The last reduction of a micro servo is driven by this gear, which turns freely on a fixed Ø1 mm steel pin and carries up to 75 mN m when the output stalls and reaches 340 rpm without load. An 8-tooth pinion (module 0.35, Ø3.62 mm) drives it at 3.5:1 over z −0.2 to 2.1, and it drives the output's 23-tooth wheel (module 0.4, Ø9.8 mm, z 2.2 to 6.6) at 23:7, both on one axis 6.02 mm away with 25° pressure angle. It rests at z 0 on the end of a Ø3.18 mm pinion, a fixed boss stands over it at z 6.8, and the walls beside its lower 2 mm are 5.0 mm from the pin; the hull is damp, and 300,000 are needed a year.

Strength in the teeth of both pinion and wheel decides this gear. At the pinion's 1.4 mm working radius, 75 mN m is 54 N on its teeth.

23:7 against the output wheel gives seven teeth. They run 4.65 mm up from the wheel, past the output wheel's full face, and their root leaves 0.53 mm around the 1.03 mm bore. Root stress is estimated at about 65 MPa, near acetal's yield of 70 MPa, so a full stall needs testing. Acetal stays because metal would need cutting, and nylon swells in damp.

The 28-tooth wheel is 2 mm thick to carry the driving mesh. At 4.68 mm working radius its teeth take 16 N, and their slender roots also reach about 65 MPa, so the stall test must cover them too. A ring 0.5 mm deep in its upper face thins the heavy section, which cools more evenly in the mould.

The total height of 6.65 mm leaves 0.15 mm of end play under the boss. The gate lies in a dimple 2.2 mm from the axis, clear of the face on which the gear rests.

The model, in CadQuery:

```python
"""Third gear."""

from math import acos, atan2, cos, hypot, pi, radians, sin, sqrt, tan
import cadquery as cq

COVER_H = 5.5
MIDDLE_H = 10.4
GATE_D = 0.7
MODULES, PRESSURE_ANGLE = [0.2, 0.25, 0.35, 0.4], 25
PINION_TEETH, WHEEL_TEETH = [10, 10, 8, 7], [50, 39, 28, 23]
PINION_R, WHEEL_R = [1.24, 1.59, 1.81, 1.88], [4.9, 4.92, 4.8, 4.9]  # over the tips
PINION_SHIFTS = [0.2, 0.45, 0.2, 0.3]  # each wheel takes the shift that closes its mesh at the tight centres
TIGHT_CENTRES = [5.75, 6, 6, 6]
FACES = [0.7, 0.9, 2, 4.4]  # face widths of the four wheels
THINNING = 0.03  # of each tooth, in modules
ROOT_CLEARANCES, ROOT_FULLNESS = [0.05, 0.03, 0.05, 0.05], 0.9  # under the mate's tip, and the weight of the elliptic fillet there
RUN_PLAY = 0.03
END_PLAY = 0.15
WHEEL_GAP = 0.2
BORE_LEAD_IN = 0.1
RELIEF_R, RELIEF_DEPTH = (2.3, 3.3), 0.5  # coring of gear 3
GEAR_GATE_R, GEAR_DIMPLE_DEPTHS = [2.4, 3.4, 2.2, 3.4], [0.3, 0.3, 0.3, 0.1]  # each wheel's gate lies in a dimple of its underside
PIN_D = 1
SEAM_Z = COVER_H + MIDDLE_H
GEAR_Z = [SEAM_Z + sum(FACES[:k]) + (k + 1) * WHEEL_GAP for k in range(4)]  # undersides of the wheels
STOP_Z = GEAR_Z[3] + FACES[3] + WHEEL_GAP  # underside of the fixed boss over this gear


def polar(radius, angle):
    return radius * cos(angle), radius * sin(angle)


def involute(angle):
    return tan(angle) - angle


def gear_plan(stage, is_wheel, first_tooth):
    """Involute teeth; below the mate's last contact each root is one elliptic fillet. One tooth stands at the angle first_tooth."""
    module, alpha, centres = MODULES[stage], radians(PRESSURE_ANGLE), TIGHT_CENTRES[stage]
    all_teeth = PINION_TEETH[stage] + WHEEL_TEETH[stage]
    working = acos(module * all_teeth / 2 * cos(alpha) / centres)
    teeth, tip, mate_tip, shift = PINION_TEETH[stage], PINION_R[stage], WHEEL_R[stage], PINION_SHIFTS[stage]
    if is_wheel:
        teeth, tip, mate_tip = WHEEL_TEETH[stage], mate_tip, tip
        shift = (involute(working) - involute(alpha)) * all_teeth / (2 * tan(alpha)) - shift
    base = module * teeth / 2 * cos(alpha)
    mate_base = centres * cos(working) - base
    foot = hypot(base, max(centres * sin(working) - sqrt(mate_tip ** 2 - mate_base ** 2), 0))
    root = centres - mate_tip - ROOT_CLEARANCES[stage]
    radii = [foot + (tip - foot) * (k / 5) ** 1.5 for k in range(6)]

    def half(radius):
        return (pi / 2 + 2 * shift * tan(alpha) - THINNING) / teeth + involute(alpha) - involute(acos(base / radius))

    # The fillet's corner lies where the flank's tangent meets the root's
    gap = pi / teeth
    start = cq.Vector(*polar(foot, half(foot)))
    flank = cq.Vector(*polar(1, half(foot) - acos(base / foot)))
    outward = cq.Vector(*polar(1, gap))
    corner = start + flank * ((root - start.dot(outward)) / flank.dot(outward))

    def fillet_point(t):
        weights = (1 - t) ** 2, 2 * ROOT_FULLNESS * t * (1 - t), t ** 2
        point = (start * weights[0] + corner * weights[1] + outward * (root * weights[2])) * (1 / sum(weights))
        return hypot(point.x, point.y), atan2(point.y, point.x)

    # Radii and angles from the middle of a tooth
    rise = [(r, -half(r)) for r in radii]
    fall = [(r, half(r)) for r in reversed(radii)]
    fillet = [fillet_point(k / 8) for k in range(9)]
    valley = fillet + [(r, 2 * gap - angle) for r, angle in reversed(fillet[:-1])]

    plan = cq.Workplane("XY").moveTo(*polar(foot, radians(first_tooth) - half(foot)))
    for k in range(teeth):
        turn = radians(first_tooth) + 2 * gap * k
        plan = (
            plan.spline([polar(r, angle + turn) for r, angle in rise[1:]], includeCurrent=True)
            .threePointArc(polar(tip, turn), polar(tip, turn + half(tip)))
            .spline([polar(r, angle + turn) for r, angle in fall[1:]], includeCurrent=True)
            .spline([polar(r, angle + turn) for r, angle in valley[1:]], includeCurrent=True)
        )
    return plan.close()


def pinion_plan(stage, toward):
    """The pinion of a stage, with a tooth toward its wheel."""
    return gear_plan(stage, False, toward)


def wheel_plan(stage, toward):
    """The wheel of a stage, with a gap toward its pinion."""
    return gear_plan(stage, True, toward + 180 / WHEEL_TEETH[stage])


def gate_dimple(stage):
    """It keeps the gate's pip clear of what lies under the wheel."""
    return (
        cq.Workplane("XY")
        .center(GEAR_GATE_R[stage], 0)
        .circle(GATE_D / 2 + 2 * BORE_LEAD_IN)
        .extrude(GEAR_DIMPLE_DEPTHS[stage])
    )


def compound_gear(stage, wheel_toward, pinion_toward, height, shaft_d):
    """The wheel of one stage with the next stage's pinion on top; it runs loose on its shaft."""
    bore = shaft_d + RUN_PLAY
    return (
        wheel_plan(stage, wheel_toward).extrude(FACES[stage])
        .union(pinion_plan(stage + 1, pinion_toward).extrude(height))
        .cut(cq.Workplane("XY").circle(bore / 2).extrude(height))
        .faces("<Z").edges(cq.selectors.RadiusNthSelector(0)).chamfer(BORE_LEAD_IN)
        .cut(gate_dimple(stage))
    )


blank = compound_gear(2, 0, 0, STOP_Z - END_PLAY - GEAR_Z[2], PIN_D)
relief = (
    cq.Workplane("XY", origin=(0, 0, FACES[2]))
    .circle(RELIEF_R[1])
    .circle(RELIEF_R[0])
    .extrude(-RELIEF_DEPTH)
)

result = blank.cut(relief)
```
